The shuttle of a hand-cocked toy crossbow pushes an 8 g, 9 mm arrow up a rail at about 11.5 m/s, so keep it light. Datum: its front face when cocked, and the rail's underside.

The rail is 17 wide and 12 high, with side vees 1.6 deep at height 6.5 and a 9.5 mm round groove on top, centred 13.5 high. Two rubber bands, tied together at the shuttle, pull it forward with 20 N; each side brings two strands, 2.8 × 0.8 mm. A catch tooth, 3 mm thick and 11.8 high, holds it 15.2 mm behind the front face at height 10. When cocked, the shuttle is pushed back over that tooth.

In front it strikes two buffers, 8.5 to 14.5 mm out and 4 to 12 high. Beside them the bow limbs' M4 bolts, the nearest 18.5 mm out at height 6, reach back just past the buffers' ends, and the shuttle must clear them. Behind, a 5.5 mm screw head in the groove, 8.5 to 11.5 high, begins 25 mm back; children may pull 70 N against it. We make 150 a year.

Light and quick to make without a mould: printed PETG, about 10 g if solid, standing on its front face so that lips and keel grow upright.

It wraps the rail with 0.3 mm of play, and its lips run in the vees. The length is 23 mm, which leaves 2 mm of overdraw before the screw head, enough for the catch to snap in. The bands pull 22 mm up and the catch holds at 10, so the shuttle wants to pitch with 20 × 12 = 240 N mm. Over 23 mm that is about 10 N at each end.

A 17 mm wide tower carries the bands' window, 11 by 8 mm. It starts 18 high, level with the arrow's top, and its mouths are bevelled for the rubber. Cheeks 29 mm wide meet the buffers squarely. The keel fills the arrow groove down to 9.3, with a notch up to 12.3 for the tooth; the edges that run on it are rounded to 0.8. Two ears have 3.5 mm holes.

CAD program (CadQuery, mm):

```python
"""Slider. Its front face lies at x = 0. The bands pass through the tower's window; the catch bears on the lip of the notch in its keel."""

from math import cos, radians, sin, sqrt
import cadquery as cq

LEAD_IN = 0.5
RAIL_WIDE = 17
RAIL_HIGH = 12
RAIL_CHAMFER = 1.5
GUIDE_Z, GUIDE_DEEP, SLIDE_PLAY = 6.5, 1.6, 0.3
GROOVE_D, GROOVE_Z = 9.5, 13.5  # takes the contest's 9 mm arrow
SLOT_WIDE = 4.2
SLIDER_FRONT, SLIDER_LONG, TOWER_LONG, TOWER_TOP, TOWER_RADIUS = -172, 23, 19, 29.5, 3
EAR_Y, EAR_Z, EAR_D, EAR_HOLE, CHEEK_WIDE, CHEEK_LOW = 14.5, 11, 7, 3.5, 29, 4  # the ears pass 0.9 clear of the limbs' bolts
WINDOW_FRONT, WINDOW_LONG, WINDOW_HIGH, WINDOW_Z, WINDOW_RADIUS, WINDOW_BEVEL = -5, 11, 8, 22, 1.5, 1
KEEL_Z, NOTCH_TOP, LIP_RADIUS = 9.3, 12.3, 0.8  # the notch ends under the arrow's axis
CATCH_X = -178
CATCH_Z = 6
CATCH_PLAY = 0.1
CATCH_RADIUS = 10
CLOSING = 0.4
CATCH_LEAN = 16


def polar(radius, angle):
    return radius * cos(radians(angle)), radius * sin(radians(angle))


def on_catch(high, off=0):
    """The point at a height above the catch's pin that lies on its face, or so far off it."""
    x, z = polar(CLOSING, 90 - CATCH_LEAN)
    return x - sqrt((CATCH_RADIUS + off) ** 2 - (high - z) ** 2), high


def rail_section():
    """The rail across its length: a vee groove in each side, and the arrow's groove on top."""
    side = RAIL_WIDE / 2
    groove = sqrt((GROOVE_D / 2) ** 2 - (GROOVE_Z - RAIL_HIGH) ** 2)
    half = [(side - LEAD_IN, 0), (side, LEAD_IN), (side, GUIDE_Z - GUIDE_DEEP), (side - GUIDE_DEEP, GUIDE_Z), (side, GUIDE_Z + GUIDE_DEEP),
            (side, RAIL_HIGH - RAIL_CHAMFER), (side - RAIL_CHAMFER, RAIL_HIGH)]
    return (
        cq.Workplane("YZ")
        .polyline(half + [(groove, RAIL_HIGH)])
        .threePointArc((0, GROOVE_Z - GROOVE_D / 2), (-groove, RAIL_HIGH))
        .polyline([(-y, z) for y, z in reversed(half)], includeCurrent=True)
        .close()
    )


def window_outline(more=0):
    """The window's rounded outline, grown by so much on every side."""
    return (
        cq.Sketch()
        .rect(WINDOW_LONG + 2 * more, WINDOW_HIGH + 2 * more)
        .vertices()
        .fillet(WINDOW_RADIUS + more)
    )


way = rail_section().offset2D(SLIDE_PLAY, "intersection").extrude(-SLIDER_LONG)
lip = CATCH_X + on_catch(KEEL_Z + LIP_RADIUS - CATCH_Z, LIP_RADIUS + CATCH_PLAY)[0] + LIP_RADIUS - SLIDER_FRONT
window = (WINDOW_FRONT - WINDOW_LONG / 2, WINDOW_Z)
ear_top = EAR_Z + EAR_D / 2

slider = (
    cq.Workplane("YZ")
    .moveTo(-CHEEK_WIDE / 2, CHEEK_LOW)
    .lineTo(CHEEK_WIDE / 2, CHEEK_LOW)
    .lineTo(EAR_Y, EAR_Z - EAR_D / 2)
    .threePointArc((EAR_Y + EAR_D / 2, EAR_Z), (EAR_Y, ear_top))
    .lineTo(RAIL_WIDE / 2, ear_top)
    .lineTo(RAIL_WIDE / 2, TOWER_TOP)
    .lineTo(-RAIL_WIDE / 2, TOWER_TOP)
    .lineTo(-RAIL_WIDE / 2, ear_top)
    .lineTo(-EAR_Y, ear_top)
    .threePointArc((-EAR_Y - EAR_D / 2, EAR_Z), (-EAR_Y, EAR_Z - EAR_D / 2))
    .close()
    .extrude(-SLIDER_LONG)
)
slider = slider.edges("|X and >Z").fillet(TOWER_RADIUS)
slider = slider.edges("|X and <Z").chamfer(LEAD_IN)
slider = (
    slider.edges("|X")
    .filter(lambda e: abs(abs(e.Center().y) - RAIL_WIDE / 2) < 0.01 and abs(e.Center().z - ear_top) < 0.01)
    .fillet(TOWER_RADIUS + 1)
)
ear_holes = (
    cq.Workplane("YZ")
    .pushPoints([(EAR_Y, EAR_Z), (-EAR_Y, EAR_Z)])
    .circle(EAR_HOLE / 2)
    .extrude(-SLIDER_LONG)
)
slider = slider.cut(way).cut(ear_holes)

# side view: the tower's rounded back, and the window
side = (
    cq.Workplane("XZ")
    .polyline([(0, 0), (0, TOWER_TOP), (-TOWER_LONG, TOWER_TOP), (-TOWER_LONG, EAR_Z + EAR_D + 1), (-SLIDER_LONG, EAR_Z + EAR_D - 2),
               (-SLIDER_LONG, 0)])
    .close()
    .extrude(EAR_Y + EAR_D, both=True)
    .edges("|Y and >Z")
    .fillet(TOWER_RADIUS + 0.5)
)
opening = (
    cq.Workplane("XZ", origin=(window[0], 0, window[1]))
    .placeSketch(window_outline())
    .extrude(EAR_Y + EAR_D, both=True)
)
slider = slider.intersect(side).cut(opening)

# both mouths of the window are bevelled for the bands
mouth = (
    cq.Workplane("XZ", origin=(window[0], -(RAIL_WIDE / 2 - WINDOW_BEVEL), window[1]))
    .placeSketch(
        window_outline(),
        window_outline(2 * WINDOW_BEVEL).moved(cq.Location((0, 0, 2 * WINDOW_BEVEL))),
    )
    .loft()
)
slider = slider.cut(mouth).cut(mouth.mirror("XZ"))

# the keel's flat, its notch, and the rounded edges that run on the catch
keel = (
    cq.Workplane("XZ")
    .polyline([(0, GUIDE_Z), (0, NOTCH_TOP), (lip, NOTCH_TOP), (lip, KEEL_Z), (-SLIDER_LONG, KEEL_Z),
               (-SLIDER_LONG, NOTCH_TOP), (-SLIDER_LONG - 1, NOTCH_TOP), (-SLIDER_LONG - 1, GUIDE_Z)])
    .close()
    .extrude(SLOT_WIDE / 2, both=True)
    .edges("|Y")
    .filter(lambda e: abs(e.Center().z - KEEL_Z) < 0.01)
    .fillet(LIP_RADIUS)
)
result = slider.cut(keel)
```
